- Needed: 40 a year, for a child's prosthetic hand whose fingers are closed by cords.
- Job: hold three sliding cord anchors on the forearm cuff while screws draw them back.
- Datum: rear face, on the middle anchor's axis; X forward.
- Anchors: 6 × 6 × 29 mm, side by side at 7.6 mm pitch, free to slide 10 mm back until their fronts are flush. They mustn't turn.
- Screws: 2.9 mm thread, 25 long, head 5.5 mm across, entered from behind.
- Cuff: a dovetail rail under the box, 10 mm wide at its neck and 13 at its head, 2.4 high, its foot 7.2 mm below the datum. A lip at X 32 stops the box.
- Load: up to 320 N forward on one anchor, when a closed finger is knocked that shares its cord with another.
- Sweat, dirt and lukewarm water.

Everything here runs one way: three anchors, three screws and a dovetail. So I print the box in PLA standing on its rear wall. All bores are then upright and need no supports.

The bores are 6.6 mm square, which gives each anchor 0.3 mm a side and stops it turning with its screw. At 7.6 mm pitch, 1 mm of wall is left between them. They are 29 mm deep, so a fully drawn anchor ends flush, and the 3 mm rear wall brings the length to 32 mm.

That wall carries the screw heads. A 5.5 mm head round a 3.4 mm hole bears on 14.7 mm², so 320 N presses with 22 MPa, about half of PLA's 45. The layers lie in the plane of the wall, which suits its bending.

The dovetail groove has 0.2 mm of room a side. The outline is 29 × 12 mm with fully round sides, so nothing catches a sleeve.

The part in CadQuery (millimetres):

```python
"""Tensioner box."""

import cadquery as cq

PLAY = 0.3  # on each side of an anchor in its bore
SEAT = 0.2  # on each side of the dovetail
LEAD_IN = 0.4
CUFF_TOP = 16.5
RAIL_TOP = 18
DOVETAIL_NECK, DOVETAIL_W, DOVETAIL_H = 10, 13, 2.4
BOX_L = 32
BOX_W = 29
BOX_H = 12
BOX_BACK = 3
SLIDER = 6
SLIDER_PITCH = 7.6
SLIDER_Z = 25.2
SCREW_HOLE = 3.4
SLIDER_Y = [-SLIDER_PITCH, 0, SLIDER_PITCH]


def dovetail(length, grow=0):
    neck, head, top = DOVETAIL_NECK / 2 + grow, DOVETAIL_W / 2 + grow, RAIL_TOP + DOVETAIL_H
    return (
        cq.Workplane("YZ", origin=(0, 0, -SLIDER_Z))
        .polyline([(-neck, CUFF_TOP - 1), (neck, CUFF_TOP - 1), (neck, RAIL_TOP), (head, top - LEAD_IN), (head, top + grow),
                   (-head, top + grow), (-head, top - LEAD_IN), (-neck, RAIL_TOP)])
        .close()
        .extrude(length)
    )


bore = SLIDER + 2 * PLAY
box = (
    cq.Workplane("YZ", origin=(0, 0, RAIL_TOP + SEAT + BOX_H / 2 - SLIDER_Z))
    .slot2D(BOX_W, BOX_H)
    .extrude(BOX_L)
    .faces("<X or >X")
    .edges()
    .chamfer(LEAD_IN)
    .cut(dovetail(BOX_L, SEAT))
)
for y in SLIDER_Y:
    slider_bore = (
        cq.Workplane("YZ", origin=(BOX_BACK, y, 0))
        .rect(bore, bore)
        .workplane(offset=BOX_L - LEAD_IN - BOX_BACK)
        .rect(bore, bore)
        .workplane(offset=LEAD_IN)
        .rect(bore + PLAY, bore + PLAY)
        .loft(ruled=True)
    )
    screw_hole = cq.Workplane("YZ", origin=(0, y, 0)).circle(SCREW_HOLE / 2).extrude(1.5 * BOX_BACK, both=True)
    box = box.cut(slider_bore).cut(screw_hole)

result = box
```
